Job: close the underside of a sausage stuffer's gearbox, directly above the open meat cylinder. 3,000 a year.

Datum is the axis of the vertical rack, a 22 mm round bar that slides through this part. Above its lowest 62 mm the bar has a toothed flat at the rear, with the tips of the teeth 7.5 mm from the axis. The uprights' inner faces are at X ±83. Front and rear covers rest on top of it with inward lips; their outer faces are at Y ±54.5, and they have M5 threads at X ±64, Y ±43. The rack's aluminium guide, 33 mm across, also stands on top, round the rack, and the two together should hold back the gear grease, which is food-grade.

At the top of the stroke the piston's 28 mm hub comes up against the underside and has to stop there. A user who keeps cranking with 60 N in low gear presses it up with about 3,200 N. The underside gets splashed with meat and is wiped daily.

The hub presses this cover against the guide, so the metal is squeezed and hardly bent. A flat sheet of 304 stainless, 1 mm thick, will do, cut by laser and brushed, with no folds to trap meat.

The rack hole is 23.5 mm. That leaves about 0.8 mm round the plain bar and 4.25 mm behind the tips of its teeth, so the cover never guides it, and the guide's foot covers the edge of the hole as a dam. The dam holds back the grease that lies on the cover, but not what the teeth carry down through the hole, above the meat. So the rack and gears must never get any but food-grade grease, thinly spread, and the bar is wiped along with the underside. The 28 mm hub still overlaps the hole by 2.25 mm all round. That ring has 182 mm², so 3,200 N presses with 18 MPa.

The outline is 165.4 × 108 mm: 0.3 mm free at each upright, and 0.5 mm inside the covers' outer faces at front and rear. Its corners are rounded to 2 mm. Four 5.8 mm holes take the M5 screws from below.

The part in FreeCAD (millimetres):

```python
"""Lower cover."""

import FreeCAD as App
import Part
from FreeCAD import Vector

SPAN = 166
CLEAR = {5: 5.8, 8: 9, 10: 10.5}  # clearance holes, ISO 273
COVER_D = 109
COVER_T = 1
RACK_HOLE = 23.5
LID_SCREW_X = 64
LID_SCREW_Y = 43
COVER_W = SPAN - 0.6

cover = Part.makeBox(
    COVER_W, COVER_D - 1, COVER_T, Vector(-COVER_W / 2, -(COVER_D - 1) / 2, 0)
)
corners = [e for e in cover.Edges if e.BoundBox.ZLength > COVER_T / 2]
cover = cover.makeFillet(2, corners)

# the rack's guide stands round it, as a dam for the grease
cover = cover.cut(Part.makeCylinder(RACK_HOLE / 2, COVER_T))

for x in (-LID_SCREW_X, LID_SCREW_X):
    for y in (-LID_SCREW_Y, LID_SCREW_Y):
        cover = cover.cut(Part.makeCylinder(CLEAR[5] / 2, COVER_T, Vector(x, y, 0)))

result = cover
Part.show(result)
```
